- Function: mount a 200 W servo motor inside a robot's forearm and adjust its belt.
- Datum: motor shaft; x points away from the driven pulley, which is 247.5 mm off.
- Forearm seat: a milled recess 122 × 66 mm with 22 mm corners, centred on the datum. Four M5 threads at x = 47 and −46, y = ±12.
- Motor on the seat's inner side: 50 mm pilot 3 mm long, four 5.5 mm holes on a 70 mm circle at 45°, screws driven from behind the motor's flange.
- The belt runs on the outer side, so that face stays clear of motor screws.
- Adjustment: 5 mm toward the pulley, 2 mm away.
- Motor peak torque is 1 N m; the space is closed by a cover.
- Build rate: 400 a year.

The recess and the travel fix how large the plate can be: 122 − 5 − 2 leaves 115 mm. I make it 114 mm long and shift it 1.5 mm away from the pulley, so 0.5 mm remains at each end of the stroke. At 63 mm high it has 1.5 mm free above and below, and its 21 mm corners follow the recess.

Four slots, 5.5 mm wide, lie along the belt. Two sit on each side of the motor, so the belt's pull cannot turn the plate once the screws are tight.

The motor's screws come from behind, hence four tapped M5 holes. Steel S235, 6 mm thick, holds their threads without nuts on the belt side. Laser cutting makes outline, slots and the 50.2 mm motor bore in one pass. Zinc plating follows.

The part in build123d (millimetres):

```python
"""Motor 5 plate."""

import math
from typing import NamedTuple
from build123d import *

X, Y, Z, FLAT = Vector(1, 0, 0), Vector(0, 1, 0), Vector(0, 0, 1), Plane.XY
WRIST_X = 620  # axis 3 to the wrist centre
PITCH = {3: 0.5, 4: 0.7, 5: 0.8, 6: 1, 8: 1.25, 10: 1.5, 12: 1.5, 16: 1.5, 20: 1.5, 25: 1.5, 32: 1.5}
CLEAR = {3: 3.4, 4: 4.5, 5: 5.5, 6: 6.6, 8: 9, 10: 11}


class Servo(NamedTuple):
    frame: float
    pilot: float
    pcd: float
    screw: int
    shaft: float
    reach: float
    flange: float
    stator: float
    brake: float
    length: float


MOTOR_200 = Servo(60, 50, 70, 5, 14, 30, 7, 52, 80, 100)
BELT_PITCH = 3
PULLEY_TEETH = 30
BELT_5_TEETH = 195
BELT_SLACK, BELT_TIGHT = 5, 2  # travel of the motor plates each way in their slots
BEAM_FLOOR = 53
MOTOR_5_X, MOTOR_5_Y = WRIST_X - (BELT_5_TEETH - PULLEY_TEETH) * BELT_PITCH / 2, BEAM_FLOOR - 3
PLATE = 6  # motor plates


def facing(at, out, x=None):
    """The plane through at whose z points along out."""
    return Plane(Vector(at), x_dir=x or (Y if abs(out.X) > 0.9 else X), z_dir=out)


def polar(r, angle):
    return r * math.cos(math.radians(angle)), r * math.sin(math.radians(angle))


def evenly(count, start=0.0):
    return [start + 360 * k / count for k in range(count)]


def around(plane, pcd, angles, z=0.0):
    return [plane.from_local_coords((*polar(pcd / 2, a), z)) for a in angles]


def outline(plane, *corners):
    """A face through corners (x, y) or (x, y, radius)."""
    face = Face(Wire.make_polygon([(c[0], c[1], 0) for c in corners]))
    for x, y, r in (c for c in corners if len(c) > 2):
        face = face.fillet_2d(r, [face.vertices().sort_by_distance((x, y, 0))[0]])
    return plane * face


def oblong(plane, x, y, width, height, r):
    return outline(plane, *((x + i * width / 2, y + j * height / 2, r) for i, j in ((-1, -1), (1, -1), (1, 1), (-1, 1))))


def stadium(plane, a, ra, b, rb):
    """Two circles and the tangents between them."""
    a, b = Vector(*a), Vector(*b)
    way = math.degrees(math.atan2(b.Y - a.Y, b.X - a.X))
    turn = math.degrees(math.acos((ra - rb) / (b - a).length))
    p = [a + polar(ra, way + k) for k in (turn, 180, -turn)] + [b + polar(rb, way + k) for k in (-turn, 0, turn)]
    return plane * Face(Wire([Edge.make_three_point_arc(*p[:3]), Edge.make_line(p[2], p[3]), Edge.make_three_point_arc(*p[3:]), Edge.make_line(p[5], p[0])]))


def rod(plane, d, z0, z1):
    return Solid.make_cylinder(d / 2, abs(z1 - z0), plane.offset(min(z0, z1)))


class Holes(NamedTuple):
    """Like holes: their mouths, the way out of the metal, and "drill", "blind", "flat", "ream", "tap" or "tap through"."""
    at: list
    out: Vector
    d: float
    depth: float
    kind: str = "drill"
    pitch: float = 0
    passage: float = 0  # the depth of the tapping drill, where it runs on as a passage

    @property
    def lead(self):
        return self.pitch or PITCH[self.d]

    @property
    def pilot(self):
        """The drill that goes before the tap or the reamer."""
        return round(self.d - (self.lead if "tap" in self.kind else (0.2 if self.d < 13 else 0.5) * (self.kind == "ream")) + 1e-6, 1)

    @property
    def drilled(self):
        return self.passage or self.depth + {"tap": 3 * self.lead if "tap" in self.kind else 0, "ream": max(2, self.d / 5)}.get(self.kind, 0)


def cut_holes(*groups):
    """Cuts holes into the part being built; a thread is plain, with its drilled run-out below."""
    tools = []
    for g in groups:
        for at in g.at:
            mouth = facing(at, g.out)
            tools.append(rod(mouth, g.d, 0, -g.depth))
            if g.drilled > g.depth:
                tools.append(rod(mouth, g.pilot, -g.depth, -g.drilled))
    add(tools, mode=Mode.SUBTRACT)


MOTOR_5 = facing((MOTOR_5_X, MOTOR_5_Y, 0), Y, -X)
MOTOR_5_SLOTS = ((-47, -12), (-47, 12), (46, -12), (46, 12))
MOTOR_5_PLATE_THREADS = Holes([Vector(MOTOR_5_X + x, MOTOR_5_Y, z) for x, z in MOTOR_5_SLOTS], Y, 5, 10, "tap")
MOTOR_5_SPOT_FACE = (122, 66)
MOTOR_5_CORNER = 22


def on(plane, points):
    """Points of a link as they lie on a plate."""
    return [Vector(*tuple(plane.to_local_coords(Vector(p)))[:2]) for p in points]


def tapped(spots, d, thickness):
    return Holes([Vector(*p) + Z * thickness for p in spots], Z, d, thickness, "tap through")


def plate(face, thickness, holes=(), windows=(), drilled=()):
    """holes: (spots, diameter)."""
    with BuildPart() as sheet:
        with BuildSketch():
            add(face)
            for window in windows:
                add(window, mode=Mode.SUBTRACT)
            for spots, d in holes:
                with Locations(*spots):
                    Circle(d / 2, mode=Mode.SUBTRACT)
        extrude(amount=thickness)
        if drilled:
            cut_holes(*drilled)
    return sheet.part


MOTOR_PLATE_THREADS = tapped(around(FLAT, MOTOR_200.pcd, evenly(4, 45)), 5, PLATE)
MOTOR_PLATE_BORE = Holes([Z * PLATE], Z, MOTOR_200.pilot + 0.2, PLATE)


def slots(spots, way):
    """The belt slackens as the plate moves along way."""
    return [stadium(FLAT, p - way * BELT_SLACK, CLEAR[5] / 2, p + way * BELT_TIGHT, CLEAR[5] / 2) for p in spots]


edge = oblong(FLAT, (BELT_SLACK - BELT_TIGHT) / 2, 0, MOTOR_5_SPOT_FACE[0] - BELT_SLACK - BELT_TIGHT - 1, MOTOR_5_SPOT_FACE[1] - 3, MOTOR_5_CORNER - 1)

result = plate(edge, PLATE, [([(0, 0)], MOTOR_PLATE_BORE.d)], slots(on(MOTOR_5, MOTOR_5_PLATE_THREADS.at), -X), [MOTOR_PLATE_THREADS])
```
